An encoder is driven from a motor shaft through an Oldham coupling. You design its middle piece.

The two hubs face each other 3.6 mm apart. Each has a bar-shaped lug across its face, 3 mm wide and 3 mm high, 16 mm long and interrupted by an 8 mm bore; the two lugs stand at 90°. The shafts may be a few hundredths out of line. The encoder needs at most 25 mN m, in both directions, and any lash would show as a position error, also after wear. No axial force may pass to the encoder. Its bearings are preloaded with 10 N. The chamber is 60 mm across. It runs at up to 3,500 rpm, greased, at 95 to 105 °C. Yearly need: 5,000.

A plain slot always needs some play, and wear adds more. I put a spring finger in each of the four slots instead; it presses the lug against the opposite wall.

Each finger is 1 mm thick and bends by 0.15 mm over about 7 mm. In PPS-GF40 that gives 3 × 14,000 × 0.25 × 0.15 / 7³ = 4.6 N. Two fingers acting 5.5 mm from the axis hold about 50 mN m without lash when cold, twice what is needed. The stress at a finger's root is about 4.6 × 7 / 0.5 = 64 MPa. The plastic softens at 105 °C, so the grip must be tested hot.

The slots reach out to 12.5 mm to give the fingers their length, so the disc is 30 mm across. They start at 2.85 mm, which gives the lugs 0.4 mm to slide inward: behind the corner's fillet the straight wall begins at 2.85 + 0.45 = 3.3 mm, and the lug's inner edge lies at √(4² − 1.5²) = 3.71 mm. Slots from 3.3 mm would leave no such room, since their straight wall begins only at 3.75 mm. With the shafts 0.05 mm out of line, the lug's edge then climbs the fillet and lifts the lug about 0.01 mm off its wall, which shows as a position error. Between neighbouring slots 1.35 mm of plastic remains. At 3 mm thick, the disc floats between the hubs with 0.6 mm to spare. The axial force is still not nil, as asked: each hub's two lugs are gripped on both sides, and at a friction of 0.1 in grease they pass up to 4 × 4.6 × 0.1 = 1.8 N before they slip. The 10 N preload of the encoder's bearings holds its shaft against that. Four 4.5 mm holes core out the thick sectors. Moulding forms slots and fingers in one shot.

CAD program (OpenSCAD, mm):

```openscad
// Coupling slider. In each slot a finger presses the lug against the other wall; it is drawn free.

$fn = 96;

LUG_W = 3;
SLIDER_D = 30;
SLIDER_T = 3;
SLIDER_CORE_D = 4.5;
SLIDER_CORE_CIRCLE = 21;
// a slot's inner end, outer end and corner radius; the lugs slide 0.4 inward before they meet the fillet
SLOT_FROM = 2.85;
SLOT_TO = 12.5;
SLOT_R = 0.45;
// a spring finger in each slot
FINGER_T = 1;
FINGER_FROM = 4.5;
FINGER_ROOM = 1;
PAD_L = 2;
PAD_H = 0.45;
FINGER_GRIP = 0.15;  // 4.6 N on each lug when cold: no lash up to 50 mN m, where the encoder takes 25 at most

pad = FINGER_GRIP - LUG_W / 2;
back = pad - PAD_H - FINGER_T;

module slot() {
    // round the outer corners, then the inner ones
    offset(r = SLOT_R) offset(delta = -SLOT_R)
        offset(r = -SLOT_R) offset(delta = SLOT_R)
            polygon([
                [SLOT_FROM, LUG_W / 2],
                [SLOT_FROM, back - FINGER_ROOM],
                [SLOT_TO, back - FINGER_ROOM],
                [SLOT_TO, back],
                [FINGER_FROM, back],
                [FINGER_FROM, pad],
                [FINGER_FROM + PAD_L, pad],
                [FINGER_FROM + PAD_L + 2 * PAD_H, pad - PAD_H],
                [SLOT_TO, pad - PAD_H],
                [SLOT_TO, LUG_W / 2]
            ]);
}

module slider() {
    linear_extrude(height = SLIDER_T)
        difference() {
            circle(d = SLIDER_D);
            for (a = [0 : 90 : 270]) {
                rotate(a) slot();
                rotate(a + 38) translate([SLIDER_CORE_CIRCLE / 2, 0]) circle(d = SLIDER_CORE_D);
            }
        }
}

slider();
```
